Four of these pins carry each ankle of a 63 kg walking robot, 4,000 a year in all. Measured from the ankle's centre, the pin sits tight in an 11.98 mm bore of the ankle's middle body, whose face is at 22.5 mm, and holds the ball of a spherical plain bearing (bore 12, 10 wide, flat faces 15 across) between that face and 32.5 mm; a cap closes the space outside at 34.5 mm, within 19.5 mm across, and the neighbouring pins, square to this one, need the room inside 7 mm. The load is 2.25 kN across the pin at the middle of the ball, and worn bearings must be replaceable in the workshop.

The load stands 5 mm outside the supporting face, so the pin is a short cantilever with 2.25 × 5 = 11 N m at its root. I turn it from 42CrMo4 bar and blacken it. At 12 mm with a 6 mm hole the modulus is 159 mm³, and the stress is 71 MPa.

The shank is 12.01 mm, which gives 0.03 mm of press in the bore. It is 24 mm long: 10 through the ball and 14 in the body. It ends 8.5 mm from the centre, clear of its neighbours.

A head 15 mm across and 1.5 thick matches the ball's flat face and clamps the ball against the body. It stops 0.5 mm short of the cap.

Once pressed in, the pin offers nothing to grip. The hole from the head, 15.5 mm deep, is therefore threaded for a puller, so a worn bearing can be changed without drilling the pin out.

The model, in OpenSCAD:

```openscad
// Ankle pin. z points outward along its axis; z = 0 is the underside of the head, 32.5 mm from the ankle's centre.

$fn = 96;
eps = 0.01;

SNUG = 0.01;

ANKLE_BEARING = [12, 22, 10, 7, 18];  // spherical plain bearing GE12C: bore, outside, widths of ball and race, sphere
ANKLE_PIN = ANKLE_BEARING[0];

head_d = 15;
head_h = 1.5;
length = 24;
edge = 0.3;  // chamfer of the outside corners

module ankle_pin_profile() {
    head_r = head_d / 2;
    pin_r = (ANKLE_PIN + SNUG) / 2;
    polygon([
        [0, head_h],
        [0, -length],
        [pin_r - edge, -length],
        [pin_r, -length + edge],
        [pin_r, 0],
        [head_r - edge, 0],
        [head_r, edge],
        [head_r, head_h - edge],
        [head_r - edge, head_h]
    ]);
}

difference() {
    rotate_extrude() ankle_pin_profile();
    translate([0, 0, -14]) cylinder(d = 6, h = 14 + head_h + eps);  // thread for the puller
}
```
